Beside a truck's drive wheel, a swivel castor must follow the floor on a sprung arm. Take the arm's hinge as datum: a 20 mm pin across the truck, gripping 116 mm, in two fixed lugs whose outer faces are 106 mm apart. The castor's plate, 100 x 85 mm with four M8 holes at 80 x 60 mm, is centred 195 mm ahead, its top 34 mm below the pin. Its wheel trails 38 mm either way. A spring of 33 mm diameter presses down 128 mm ahead with 0.67 to 1.4 kN, and an M16 bolt runs up through it. The arm must swing up 7.7 degrees and stop there; a bulkhead stands 26 mm behind the pin. Forty arms are made a year.

The spring pushes down between hinge and wheel, so the arm is a beam, and its hinge must also resist the castor's side pull. A U of 4 mm S235, laser cut and bent, does both. It is 116 wide outside, which fills the pin's grip and leaves 1 beside each lug.

The worst bending is at the spring with the wheel trailing forward, 233 from the pin: 1.4 kN x 128 / 233 x 105 = 81 N m. The two walls alone, 54 high inside, take that at 21 MPa. Ahead of the spring their top edge slopes down, since the moment falls.

The walls rise 24 above the pin and end 23 behind it. At 7.7 degrees their top corners meet the bulkhead, which makes the upper stop. The bolt passes a 24 x 18 slot, because the arm tilts round it. The pin holes are reamed after bending, so they line up.

The part in FreeCAD (millimetres):

```python
"""Castor arm. The hinge pin lies along y at x = -310, z = 162; ahead is -x, the floor is z = 0, and y = 0 is the arm's middle."""

import FreeCAD as App
import Part
from FreeCAD import Vector

LEG_W = 100
LEG_CHEEK_T = 8
PIN_D = 20
PIN_GRIP = LEG_W + 2 * LEG_CHEEK_T
STEER_X = -505
CASTOR_X = STEER_X
CASTOR_H = 128
CASTOR_HOLES = (80, 60)
ARM_PIN = (-310, 162)
ARM_T = 4
ARM_TOP = 186
ARM_FRONT = -560
ARM_HEEL = -287
SPRING_X = -438
SPRING_BOLT = 16
METRIC = {3: (3.4, 0.5, 5.5, 5.5, 2.4), 4: (4.5, 0.7, 7, 7, 3.2), 5: (5.5, 0.8, 8.5, 8, 4.7), 6: (6.6, 1, 10, 10, 5.2), 8: (9, 1.25, 13, 13, 6.8),
          10: (11, 1.5, 16, 16, 8.4), 12: (13.5, 1.75, 18, 18, 10.8), 16: (17.5, 2, 24, 24, 14.8), 20: (22, 2.5, 30, 30, 18)}
CLEAR = {d: row[0] for d, row in METRIC.items()}
SIDES = (-1, 1)


def rounded_block(half, bottom, radius):
    """A block as long and as high as the arm, with its two long bottom edges rounded."""
    length = ARM_HEEL - ARM_FRONT
    block = Part.makeBox(length, 2 * half, ARM_TOP - bottom, Vector(ARM_FRONT, -half, bottom))
    edges = [e for e in block.Edges if e.BoundBox.XLength > length / 2 and e.CenterOfMass.z < bottom + 0.01]
    return block.makeFillet(radius, edges)


def slot(length, width, height, at):
    """A round-ended slot along x, centred on a point and raised along z."""
    r = width / 2
    a = length / 2 - r
    edges = [
        Part.LineSegment(Vector(-a, -r, 0), Vector(a, -r, 0)).toShape(),
        Part.Arc(Vector(a, -r, 0), Vector(a + r, 0, 0), Vector(a, r, 0)).toShape(),
        Part.LineSegment(Vector(a, r, 0), Vector(-a, r, 0)).toShape(),
        Part.Arc(Vector(-a, r, 0), Vector(-a - r, 0, 0), Vector(-a, -r, 0)).toShape(),
    ]
    return Part.Face(Part.Wire(edges)).extrude(Vector(0, 0, height)).translated(at)


def grid(size, at=(0, 0)):
    """The four corners of a hole pattern."""
    return [(at[0] + a * size[0] / 2, at[1] + b * size[1] / 2) for a in SIDES for b in SIDES]


half = PIN_GRIP / 2
arm = rounded_block(half, CASTOR_H, 2 * ARM_T).cut(rounded_block(half - ARM_T, CASTOR_H + ARM_T, ARM_T))

corners = [(ARM_FRONT, ARM_TOP), (ARM_FRONT, ARM_TOP - 24), (SPRING_X, ARM_TOP)]
slope = Part.makePolygon([Vector(x, -PIN_GRIP, z) for x, z in corners + corners[:1]])
cuts = [
    Part.Face(slope).extrude(Vector(0, 2 * PIN_GRIP, 0)),
    Part.makeCylinder(PIN_D / 2, 2 * PIN_GRIP, Vector(ARM_PIN[0], -PIN_GRIP, ARM_PIN[1]), Vector(0, 1, 0)),
]
for x, y in grid(CASTOR_HOLES, (CASTOR_X, 0)):
    cuts.append(Part.makeCylinder(CLEAR[8] / 2, ARM_T, Vector(x, y, CASTOR_H)))
cuts.append(slot(SPRING_BOLT + 8, SPRING_BOLT + 2, ARM_T, Vector(SPRING_X + 1.5, 0, CASTOR_H)))

for tool in cuts:
    arm = arm.cut(tool)

result = arm.removeSplitter()
Part.show(result)
```
